A mobile robot's lidar looks out through a slit under its deck. Two slim supports have to stand in that view and hold up the deck's front corners; design that support. Heights are from the top of the frame it stands on.

- Below: 2 mm frame sheet with a 3.4 mm hole, then a 2 mm bracket flange with an M3 nut, whose thread lies 3.1 to 5.5 mm down.
- Above: the underside of a 3 mm steel plate at 48 mm, with a 3.4 mm hole. An M3 x 8 screw comes down through it.
- The body shell is lowered over the fitted support. Its 7.2 mm hole lies 30 to 33 mm up.
- The lidar's axis is 89 mm away. The support may shade at most 5 degrees.
- Load: 15 N downward. Stiffer supports elsewhere take most of the sway.
- Indoors, 3,000 a year.

Width is what counts here. A 5 mm hexagon is 5.8 mm over its corners, which shades 3.7 degrees at 89 mm and passes the shell's hole. It still leaves 1 mm of wall round an M3 thread, where a 4 mm bar would leave half that. The flats take a spanner.

The lower end is an M3 stud 7 mm long, which reaches right through the nut. Its first 1.5 mm is unthreaded and lies inside the frame's clearance hole, so the shoulder seats without a relief groove that would weaken the stud. The upper end is tapped 9 mm deep for a screw that enters 5 mm.

I turn it from C360 brass bar, which cuts small threads cleanly and needs no coating. The 15 N load is trivial for this section.

The part in CadQuery (millimetres):

```python
"""Deck post."""

from math import cos, radians
import cadquery as cq

RAIL_Z = 109
SHEET = 2
FRAME_Z = 59
FRAME_TOP = FRAME_Z + SHEET
POST_AF = 5
POST_STUD = 7
POST_TAP = 9
POST_L = RAIL_Z - FRAME_TOP

result = (
    cq.Workplane("XY")
    .polygon(6, POST_AF / cos(radians(30)))
    .extrude(POST_L)
    .faces("<Z")
    .workplane()
    .circle(1.5)
    .extrude(POST_STUD)  # M3 stud, whose thread runs out before the shoulder
    .faces("<Z")
    .edges()
    .chamfer(0.4)
    .faces(">Z")
    .workplane()
    .cboreHole(2.5, 3, POST_TAP, POST_TAP + 2)
)
```
